- A toothed iron sheet for the rotor of a 1.8° stepping motor. Sheets form four packs, each 12 mm long.
- Shaft: 16.03 mm diameter, with a keyway 4 mm wide whose floor is 6.5 mm from the axis. The packs must grip the shaft and carry 5 N·m between them.
- Stator: 44 mm bore, teeth at 7.2° pitch. The air gap is 0.1 mm.
- Two packs must stand with their teeth half a pitch, 3.6°, further round than the other two, on the same keyway. One tool has to make the sheets for all four.
- Assemblers must be able to see which way up a pack lies.
- Flat ring magnets of 40 mm diameter are bonded against the packs.
- Needed: 460,000 a year, 92 per motor. Each pack also has one special end sheet.

One tool for two tooth positions is the main problem. A tooth stands 1.8°, a quarter pitch, off the key. Turn the pack over and that tooth lies 1.8° on the other side, so the teeth have moved by the 3.6° required.

The sheets are stamped from 0.5 mm M400-50A. Four 2 mm pegs, sheared half through, lock each into the next in the die. They sit at 14 mm radius and 22.5° off the key, so a pack turned over shows them in a different place.

The 16 mm bore is 0.03 mm tight on the shaft. The key is 3.94 mm wide and 1.3 mm high, and clears the keyway's floor by 0.2 mm, so the bore alone centres the sheet.

There are 50 teeth on 43.8 mm, which is ground after pressing on. A sheet stamped to that size would leave nothing to grind: the packs would end up too small and the air gap wider than 0.1 mm. So the sheet is stamped at 44 mm, which gives 0.1 mm to grind on each side, and the end sheet's designer is asked for the same 44 mm. The grooves' floors lie 21 mm from the axis. After grinding, the grooves are 1.65 mm wide and 0.9 mm deep, nearly half round. They leave teeth 1.1 mm wide at the tip that broaden toward the root.

The model, in build123d:

```python
"""Rotor lamination."""

import math
from build123d import *

EDGE = 0.3
SHEET_T = 0.5
LOCK_PEG_D, LOCK_PEG_H = 2, 0.25  # half-sheared interlocks, which hold and align the sheets of a pack
STATOR_BORE = 44
GROOVE_W, GROOVE_DEPTH = 1.65, 0.9  # between teeth, on stator and rotor; nearly half round, so that the teeth widen where they would saturate
ROTOR_TEETH = 50
TOOTH_STEP = 360 / ROTOR_TEETH
AIR_GAP = 0.1  # to the stator, on each side
ROTOR_D = STATOR_BORE - 2 * AIR_GAP  # after grinding
GRIND_STOCK = 0.1  # on each side; the teeth are ground once the packs are on the shaft
ROTOR_BORE = 16
CUP_LOCK_R, CUP_LOCK_COUNT, CUP_LOCK_ANGLE = 14, 4, 22.5  # the interlocks stand off the key, and so show which way up a pack lies
KEY_W = 4
KEY_H = 1.3
KEY_PLAY = 0.06
DOWN = (Align.CENTER, Align.CENTER, Align.MAX)


def polar(radius, angle):
    return radius * math.cos(math.radians(angle)), radius * math.sin(math.radians(angle))


ROTOR_GROOVES = [(k + 0.75) * TOOTH_STEP for k in range(ROTOR_TEETH)]  # a tooth stands a quarter pitch off the key
CUP_LOCKS = [polar(CUP_LOCK_R, CUP_LOCK_ANGLE + k * 360 / CUP_LOCK_COUNT) for k in range(CUP_LOCK_COUNT)]


def rotor_sheet():
    """The key points along x. Turned over about x, its teeth move on by half a pitch."""
    with BuildPart() as lamination:
        with BuildSketch():
            Circle(ROTOR_D / 2 + GRIND_STOCK)
            with Locations(*[Rot(0, 0, angle) * Pos(ROTOR_D / 2, 0) for angle in ROTOR_GROOVES]):
                SlotOverall(2 * GROOVE_DEPTH, GROOVE_W, mode=Mode.SUBTRACT)
            Circle(ROTOR_BORE / 2, mode=Mode.SUBTRACT)
            with Locations((ROTOR_BORE / 2, 0)):
                RectangleRounded(2 * KEY_H, KEY_W - KEY_PLAY, EDGE)
        extrude(amount=SHEET_T)
    return lamination.part


sheet = rotor_sheet()
locks = CUP_LOCKS

with BuildPart() as lamination:
    add(sheet)
    with Locations(*locks):
        Cylinder(LOCK_PEG_D / 2, LOCK_PEG_H, align=DOWN)
        with Locations((0, 0, SHEET_T)):
            Cylinder(LOCK_PEG_D / 2, LOCK_PEG_H, align=DOWN, mode=Mode.SUBTRACT)

result = lamination.part
```
